Two swivelling casters carry the nose of a 14 kg robotic mower. This is the wheel that rolls in each fork. 40,000 are needed a year.

Datum: the middle of the wheel on its axis.

- The axis runs 40 mm above the ground.
- Fork: cheeks 42.6 mm apart at the axis and 41.4 mm at the crown, 43 mm above it.
- Axle: a fixed spacer tube, 8 mm outside, 42 mm long.
- Two sealed ball bearings, 8 x 19 x 6 mm, run on the tube; their outer faces lie 19 mm either side of the datum.
- Load: 46 N if one caster takes all the nose's weight, and 140 N in jolts.
- Speed: about 100 rpm.
- Wet grass, soil and sun; clippings must not lock it.

At 100 rpm and 140 N the wheel is lightly loaded, so cheap PP will do, in a black grade stabilised against UV, since plain PP turns brittle in the sun; it takes no water and wet soil comes off it easily. It is moulded, with a 3.5 mm web in the middle and open pockets on both sides instead of a thick core that would sink.

The tread is 80 mm across and 38 mm wide. That leaves 2.3 mm to each cheek at the axis, at least 1.7 mm higher up, and 3 mm under the crown. Its edges are rounded by 3 mm, so that it scuffs the turf less as it swivels. Two shallow grooves run round the tread, and side slides form them.

Each bearing presses into an 18.9 mm seat, 0.1 mm under its size, against a shoulder 13 mm from the middle. The seat opens slightly toward its mouth, to lead the bearing in. Six ribs a side, 2.2 mm thick, carry load from the rim to the hub, whose wall is about 3.5 mm between the bearings and only about 2.4 mm round them.

The part in CadQuery (millimetres):

```python
"""Caster wheel. The origin is the middle of the wheel; z runs along its axis, which lies level in use."""

import math
import cadquery as cq

CASTER_R = 40
CASTER_W = 38
CASTER_BEARING = (8, 19, 6)


def slope(degrees):
    return math.tan(math.radians(degrees))


def rib(start, end, tip, thickness=2):
    """A straight, drafted rib along x, from its root in the middle plane to its tip."""
    inset = tip * slope(0.6)
    return (
        cq.Workplane("XY", origin=((start + end) / 2, 0, 0))
        .rect(end - start, thickness)
        .workplane(offset=tip)
        .rect(end - start - 2 * inset, thickness - 2 * inset)
        .loft(ruled=True)
    )


r, half, seat, depth = CASTER_R, CASTER_W / 2, CASTER_BEARING[1] / 2 - 0.05, CASTER_BEARING[2]
edge_r = 3
bulge = edge_r * (1 - math.sqrt(0.5))
grooves = [(r - deep, z + dz) for z in (-13, 13) for deep, dz in ((0, -1), (0.9, -0.6), (0.9, 0.6), (0, 1))]
hub = [
    (seat - 0.9, half - depth),
    (seat, half - depth),
    (seat, half - depth + 2.8),
    (seat + 0.05, half - 0.5),
    (seat + 0.5, half),
    (seat + 2.4, half),
    (seat + 2.6, 1.75),
    (r - 4.2, 1.75),
    (r - 3.8, half),
]

wheel = (
    cq.Workplane("XZ")
    .polyline([(seat - 1.2, 0), *((x, -z) for x, z in hub), (r - edge_r, -half)])
    .threePointArc((r - bulge, -half + bulge), (r, -half + edge_r))
    .polyline([*grooves, (r, half - edge_r)], includeCurrent=True)
    .threePointArc((r - bulge, half - bulge), (r - edge_r, half))
    .polyline(hub[::-1], includeCurrent=True)
    .close()
    .revolve(360, (0, 0, 0), (0, 1, 0))
)

upper = rib(seat + 1.5, r - 3, 13, 2.2)
ribs = upper.union(upper.mirror("XY"))
for k in range(6):
    wheel = wheel.union(ribs.rotate((0, 0, 0), (0, 0, 1), 60 * k))

result = wheel
```
